A 5C collet is closed by pulling it back into its spindle. This part does the pulling: 600 N, with 3 N m from a handwheel.

Datum is the spindle's rear end. Inward from it runs a 34.6 mm bore, 53 mm deep. The collet's tail starts 35.2 mm in and carries an outside thread of 31.45 mm x 1.27 pitch, 19 mm long. Behind the datum come a thrust washer 4.5 mm thick and then the handwheel, 12.5 mm thick, with a 35 mm bore and a recess 37.2 mm wide and 2 deep in its rear. The handwheel slides on from the collet's end. Bar stock of 25 mm must pass through the middle. The part sees hand use and dust; we make 1,000 a year.

Between a 31.45 mm thread and a 34.6 mm bore there is little room for a wall. The tube is 34.5 mm outside, which leaves 1.4 mm at the thread's run-out. The pull is small for that: 600 N over 143 mm2 is 4 MPa.

The tube is 67 mm long and ends 50 mm inside the spindle, 3 mm short of the bore's end. That engages 14.8 mm of the collet's thread, or nearly 12 turns. The 28 mm bore passes the 25 mm stock.

At the tail, a collar 37 mm across and 2 thick drops into the handwheel's recess and takes the pull, so the press fit need not. The seat ahead of it is 35.03 mm and knurled, to carry the 3 N m.

C45 tube stands up to a thread that is worked at every tool change. All of it is turned.

The part in build123d (millimetres):

```python
"""Draw tube. The collar at its tail takes the pull; the handwheel's seat is knurled for the torque.

The spindle's rear end, the brief's datum, is at z = -142; +z runs inward, to the collet.
"""

from math import copysign
from build123d import *

PRESS = 0.03
LEAD_IN = 0.5
COLLET_THREAD = 31.45
DRAW_TUBE_D = 34.5
DRAW_TUBE_BORE = 28
DRAW_TUBE_X = -92
DRAW_THREAD_L = 20
HANDWHEEL_BORE = 35
DRAW_COLLAR_D = 37
DRAW_COLLAR_T = 2
HANDWHEEL_X = (-159, -146.5)
Z = Vector(0, 0, 1)
STANDING = (Align.CENTER, Align.CENTER, Align.MIN)


def turned(*profile, mode=Mode.ADD):
    """Revolves the outline (radius, z) about z."""
    with BuildSketch(Plane.XZ) as section:
        Polygon(*profile, align=None)
    revolve(section.sketch, Axis.Z, mode=mode)


def ring(outside, bore, z0, z1, edge=0.4):
    """A ring or plug with its outer edges broken."""
    r = outside / 2
    turned((bore / 2, z0), (r - edge, z0), (r, z0 + edge), (r, z1 - edge), (r - edge, z1), (bore / 2, z1))


def bore(d, mouth, end, lead=LEAD_IN):
    """A hole along z, with a lead-in at its mouth."""
    turned((0, mouth), (d / 2 + lead, mouth), (d / 2, mouth + copysign(lead, end - mouth)), (d / 2, end), (0, end), mode=Mode.SUBTRACT)


def boss(d, at, along, length, mode=Mode.ADD):
    with Locations(Plane(at, z_dir=along)):
        Cylinder(d / 2, length, align=STANDING, mode=mode)


def drill(d, at, along, depth):
    boss(d, at, along, depth, Mode.SUBTRACT)


tail, face = HANDWHEEL_X
with BuildPart() as tube:
    ring(DRAW_TUBE_D, 0, tail, DRAW_TUBE_X, 0.2)
    ring(HANDWHEEL_BORE + PRESS, 0, tail, face - LEAD_IN)
    ring(DRAW_COLLAR_D, 0, tail, tail + DRAW_COLLAR_T, 0.2)
    bore(DRAW_TUBE_BORE, tail, DRAW_TUBE_X)
    bore(COLLET_THREAD, DRAW_TUBE_X, DRAW_TUBE_X - DRAW_THREAD_L, 0.2)  # 5C thread
    drill(COLLET_THREAD + 0.3, (0, 0, DRAW_TUBE_X - DRAW_THREAD_L), Z, 3)

result = tube.part
```
